- Joins a ball nut to the carriage that it drives. 400 a year.
- Datum: the screw's axis, at the middle of the carriage's screw pattern.
- Nut: body 40 mm in diameter, with a flange that seats 35 mm toward the motor. Six M6 screws on a 51 mm circle, at 0, 45, 135, 180, 225 and 315 degrees from level.
- Carriage: a flat face 60 mm above the axis. Four M8 screws from above, 22 mm to each side and 12 mm fore and aft.
- Two inductive end switches look up from 27.5 mm below the axis, 25 mm to one side. They must see ferrous metal within 4 mm, with its ends 35 mm fore and aft of the datum.
- Thrust along the axis: 3.4 kN cutting, 6.7 kN peak.
- Oiled, behind bellows.

Besides the thrust, this piece must trip the switches, so aluminium would need a steel flag. I mill a plain block from continuously cast iron bar, 64 x 70 x 86 mm. Its underside, 26 mm below the axis, passes the switches at 1.5 mm, and its two ends are the trip edges.

The 40 mm bore runs right through and is machined square to the flange's face. Below it 6 mm of iron are left.

The thrust acts 60 mm below the carriage and tries to tip the block about its end: 6.7 kN x 60 mm = 402 N m. The two far M8 screws, 47 mm from that edge, then take about 3.5 kN each, well under their preload. Their threads are 15 mm deep and end clear of the bore. Oil is finish enough behind bellows.

CAD program (CadQuery, mm):

```python
"""Nut housing."""

import math
import cadquery as cq


def polar(radius, angle):
    return radius * math.cos(math.radians(angle)), radius * math.sin(math.radians(angle))


PITCH = {3: 0.5, 4: 0.7, 5: 0.8, 6: 1, 8: 1.25, 10: 1.5, 12: 1.75, 16: 2}
LEAD_IN = 0.5
BLOCK_HEIGHT = 40
NUT_BODY, NUT_FACE = 40, 35  # DFU2510-4
NUT_SCREWS = [polar(51 / 2, a) for a in (0, 45, 135, 180, 225, 315)]  # DIN 69051 form B
SCREW_Z = -20


def blind(d, depth, pilot, further):
    """A finished hole over a deeper pilot with the drill's point."""
    section = [(0, 0), (d / 2, 0), (d / 2, -depth), (pilot / 2, -depth), (pilot / 2, -depth - further), (0, -depth - further - 0.3 * pilot)]
    return cq.Workplane("XZ").polyline(section).close().revolve(360, (0, 0, 0), (0, 1, 0)).val()


def tapped(places, d, depth):
    tool = blind(d, depth, round(d - PITCH[d] + 0.01, 1), 3 * PITCH[d])
    return places.eachpoint(lambda loc: tool.moved(loc), True)


top = BLOCK_HEIGHT - SCREW_Z
housing = (
    cq.Workplane("XY", origin=(0, 0, -26))
    .box(2 * 32, 2 * NUT_FACE, top + 26, centered=(True, True, False))
    .faces(">Y")
    .workplane(origin=(0, 0, 0))
    .hole(NUT_BODY)
    .faces(">Y")
    .edges("%CIRCLE")
    .chamfer(LEAD_IN)
)

nut_screws = cq.Workplane("ZX", origin=(0, NUT_FACE, 0)).pushPoints([(z, x) for x, z in NUT_SCREWS])
housing_screws = cq.Workplane("XY", origin=(0, 0, top)).rarray(2 * 22, 2 * 12, 2, 2)
housing = housing.cut(tapped(nut_screws, 6, 15)).cut(tapped(housing_screws, 8, 15))

result = housing
```
